Two spinning brushes throw water under the deck of a ride-on scrubber, and this part closes the deck's rear edge down to the floor. That edge is 704 mm long and turns forward by 45° at both ends, with a downturned steel flange. Heights are from the deck's top face: the flange ends 28 mm below; M5 threads lie 16 mm below, at the middle, 220 mm to each side, and 26 mm round each corner; the unbent bristles end 58 mm below. A 14 mm steel band presses the part to the flange along the screws. It must wipe over joints and grit in detergent, and be replaceable. 400 a year, plus spares.

The skirt has to give when it meets a floor joint and yet stand up to grit, so it is a strip of 4 mm natural rubber. It is flat when made: a steel-rule die cuts outline and holes in one stroke, and the strip bends round the deck's corners as it is fitted. A moulded corner would need a tool and gain nothing.

The strip is 50 mm high, from 6 to 56 mm below the deck's top. Its lower edge is thus 2 mm above the tips of the unbent bristles. The brushes touch first, and the skirt begins to wipe as they give, so it doesn't hold the deck's weight off them.

A 44 mm wing wraps each corner to stop water leaving sideways. Five 5.5 mm holes clear the M5 screws, one of them in each wing, 18 mm from its end. They sit 10 mm below the top edge, which leaves rubber all round under the band.

The model, in CadQuery:

```python
"""Rear skirt."""

import math
import cadquery as cq

DECK_Z = 168
DECK_T = 5
DECK_HALF = [(312, 352), (400, 440), (715, 440), (830, 325)]
SIDE_X = (DECK_HALF[1][0] + DECK_HALF[2][0]) / 2
SKIRT_T = 4
SKIRT_Z = 112
END_BAND_Z = 152
END_WINGS = {"rear": 44, "front": 83}


def both(half):
    """A whole outline from its half at +y."""
    return [*half, *[(x, -y) for x, y in reversed(half)]]


t = SKIRT_T
r = 2 * DECK_T
z0 = SKIRT_Z - DECK_Z
z1 = END_BAND_Z + 10 - DECK_Z
screw_z = END_BAND_Z - DECK_Z

x, y = DECK_HALF[0][0] - SIDE_X, DECK_HALF[0][1]
c = math.cos(math.radians(45))
wing = END_WINGS["rear"]

section = both([
    (x, y),
    (x + wing * c, y + wing * c),
    (x + (wing - t) * c, y + (wing + t) * c),
    (x - t, y + t * math.tan(math.radians(22.5))),
])

# A strip on edge along the skirt's line, bent to an inside radius
result = (
    cq.Workplane("XY", origin=(0, 0, z0))
    .polyline(section).close()
    .extrude(z1 - z0)
    .edges("|Z").edges("<<X[-2]").fillet(r)
    .edges("|Z").edges("<X").fillet(r + t)
)

# Screw holes, from the outside
back = cq.Plane(origin=(x - t, 0, screw_z), xDir=(0, 1, 0), normal=(-1, 0, 0))
result = (
    result.copyWorkplane(cq.Workplane(back))
    .pushPoints([(-220, 0), (0, 0), (220, 0)])
    .hole(5.5, t + 1)
)

along = wing - 18
for s in (-1, 1):
    side = cq.Plane(
        origin=(x + (along - t) * c, s * (y + (along + t) * c), screw_z),
        xDir=(0, 0, 1),
        normal=(-1, s, 0),
    )
    result = (
        result.copyWorkplane(cq.Workplane(side))
        .pushPoints([(0, 0)])
        .hole(5.5, t + 1)
    )
```
